We need the skin that closes the nose, underside and rear of a small mine rover's hull, between two flat side walls 266 mm apart; 20 a year. Measure from the underside at the rear face. The bottom runs 657 mm forward, the nose then leans out to a crease 670 forward and 83 up, and from there it slopes back to meet the camera shelf's sheet, edge to edge, at 653 forward and 110 up. The rear face ends under a flat rim, 204.5 up. On the rear face sit a 22 mm stop switch (centre, 167 up), a 16 mm charge socket (70 to one side, 167 up) and a 50 mm vent (80 to the other side, 157 up). Ribs and webs stand on the floor, which carries a 2.2 kg battery. The rover scrapes over wet rock, and water inside must leave by a 16 mm umbrella valve with a 3 mm stem, which opens at 1 mbar, 16 mm from the rear face.

The underside gets scraped and wetted, so I want no weld across it. Nose, floor and rear wall are one strip of 1.5 mm 5052, laser-cut and folded three times with a 2 mm inside radius. The blank is about 970 by 266 mm. 5052 folds and welds well, and the ribs and webs stiffen the floor, which lets the sheet stay thin.

The strip carries on 32 mm past the nose crease before it meets the shelf. That puts the joint in flat sheet, as a plain butt weld clear of the bend.

The rear holes are cut 0.2 to 0.4 mm over their threads: 22.3, 16.2 and 50.4 mm. For the drain there are three 3 mm holes in a row, 5 mm apart. The valve's stem takes the middle one, and its umbrella covers the two that let the water out. It opens at 1 mbar, which is 10 mm of water above the umbrella. The sheet's thickness is 1.5 mm of that, so on level ground about 9 mm stays in. Stood 5 degrees nose-up, the rover keeps only a wedge that ends about 120 mm from the rear face, so drain it that way.

The valve's soft umbrella hangs 1.5 mm below a face that scrapes over rock, and if it is torn out, three 3 mm holes stand open. So two runners of 3 mm 5052 stand 1.5 mm deeper than the umbrella. They are 8 mm wide and 40 mm long, laid fore and aft on either side of the valve, with 20 mm clear between them and starting 4 mm from the rear face. Weld them on after folding, as they would foul the die, and only along their outer edges and front ends: the umbrella's rim is 2 mm from their inner edges, and a bead there could hold it off its seat. A sharp stone can still reach in between them, so look at the valve after each run.

The model, in CadQuery:

```python
"""Belly. Nose, floor and rear wall. The nose points to -y and z is up; the rear face is at y = 330 and the underside at z = 105."""

import math
import cadquery as cq


def sin(a):
    return math.sin(math.radians(a))


def cos(a):
    return math.cos(math.radians(a))


SKIN = 1.5  # this strip, and the rim above its rear face
BEND_R = 2
WALL_T = 2  # side walls
HULL_X = 135
INNER_X = HULL_X - WALL_T
BELLY_Z = 105
FLOOR_Z = BELLY_Z + SKIN
RIM_Z = 311
SHELF_Z = 229
REAR_Y = 330
NOSE = (-340, 188)
CHIN_Y = -327
BROW_Y = -263
SLOPE = math.degrees(math.atan2(RIM_Z - NOSE[1], BROW_Y - NOSE[0]))
SHELF_Y = NOSE[0] + (SHELF_Z - NOSE[1]) * cos(SLOPE) / sin(SLOPE)
SEAM = (SHELF_Y - 16 * cos(SLOPE), SHELF_Z - 16 * sin(SLOPE))  # butt weld of belly and shelf
STOP_AT, CHARGE_AT, OUTLET_AT = (0, 272), (-70, 272), (80, 262)  # x, z on the rear wall
OUTLET_D = 50
DRAIN_Y = 314
DRAIN_D = 3
DRAIN_PITCH = 5
RUNNER = (8, 40, 3)  # one on either side of the drain valve, whose umbrella is 16 wide and hangs 1.5 below the underside
RUNNER_GAP, RUNNER_END = 20, 4  # clear between the runners, and from the rear face


def folded(*points, t, half_width):
    """A folded strip across the YZ plane: points are the corners of its outer face, and the metal lies to their left."""
    ways = [(cq.Vector(*b) - cq.Vector(*a)).normalized() for a, b in zip(points, points[1:])]
    inner = []
    for p, a, b in zip(points, [ways[0], *ways], [*ways, ways[-1]]):
        k = t / (1 + a.dot(b))
        inner.append((p[0] - k * (a.y + b.y), p[1] + k * (a.x + b.x)))

    strip = cq.Workplane("YZ").polyline([*points, *inner[::-1]]).close().extrude(half_width, both=True)
    for corners, radius in ((points, BEND_R + t), (inner, BEND_R)):
        for y, z in corners[1:-1]:
            strip = strip.edges(cq.selectors.NearestToPointSelector((0, y, z))).fillet(radius)
    return strip


belly = folded(
    SEAM, NOSE, (CHIN_Y, BELLY_Z), (REAR_Y, BELLY_Z), (REAR_Y, RIM_Z - SKIN), t=SKIN, half_width=INNER_X
)

rear_wall = cq.Workplane("XZ", origin=(0, REAR_Y - SKIN, 0))
for d, at in ((22.3, STOP_AT), (16.2, CHARGE_AT), (OUTLET_D + 0.4, OUTLET_AT)):
    belly = belly.copyWorkplane(rear_wall).pushPoints([at]).hole(d, SKIN)

belly = (
    belly.copyWorkplane(cq.Workplane("XY", origin=(0, DRAIN_Y, FLOOR_Z)))
    .rarray(DRAIN_PITCH, 1, 3, 1)
    .hole(DRAIN_D, SKIN)
)

# welded on after folding
runners = (
    cq.Workplane("XY", origin=(0, REAR_Y - RUNNER_END - RUNNER[1] / 2, BELLY_Z))
    .rarray(RUNNER_GAP + RUNNER[0], 1, 2, 1)
    .rect(RUNNER[0], RUNNER[1])
    .extrude(-RUNNER[2])
)

result = belly.union(runners)
```
